A drone's receiver mast folds down for transport, and this part locks it upright by hand. The mast is a 6 mm rod whose flattened end turns in a fork of 12 mm diameter; counted from the pivot, the fork's top is at 5 mm, the rod has an M6 x 1 thread from 8.2 to 22 mm, and a 55 g receiver sits at 126 mm. The lock must stay on the rod when it is open, hold through a 4 g jolt from the side, and work outdoors without tools.

A sleeve that screws down the rod on to the fork's top face keeps the rod from tilting. The jolt is 0.055 kg x 9.81 x 4 = 2.2 N, or 0.27 N m at the pivot. Inside its chamfer the face bears about 5.3 mm off the axis, so it presses on the fork with about 50 N. Finger tightness and an M6 thread are ample for that.

The collar is turned from 6061-T6 bar and tapped M6 x 1 right through. Its diameter is the fork's 12 mm, with 0.5 mm chamfers.

Its length is 10 mm. Screwed down, 6.8 mm of it engages the rod's thread above the flats. It can rise 7 mm before the thread ends, and four turns are enough: its face is then 9 mm from the pivot, while the fork's corner reaches only √(6² + 5²) = 7.8 mm. So the mast folds with the collar still on it.

The rod as given, though, lets the collar neither on nor down to the fork. Below 8.2 mm its flattened end is still 6 mm wide with plain edges, and the collar's thread leaves only about 5 mm. The rod's designer is therefore asked to run the M6 x 1 thread 10.8 mm further down, to the rod's lower end 2.6 mm below the pivot, and to have it cut before the flats are milled, so that the edges carry it too. The collar, tapped right through, then screws on from that end before the mast is pinned into the fork.

CAD program (CadQuery, mm):

```python
"""Mast collar. z = 0 is its lower face, which lies 5 mm above the pivot when the mast is locked."""

import cadquery as cq

MAST_D = 6
FORK_D = 12
COLLAR_H = 10

result = (
    cq.Workplane("XY")
    .circle(FORK_D / 2)
    .extrude(COLLAR_H)
    .faces("<Z or >Z")
    .edges()
    .chamfer(0.5)
    .cut(cq.Workplane("XY").circle(MAST_D / 2).extrude(COLLAR_H))
)
```
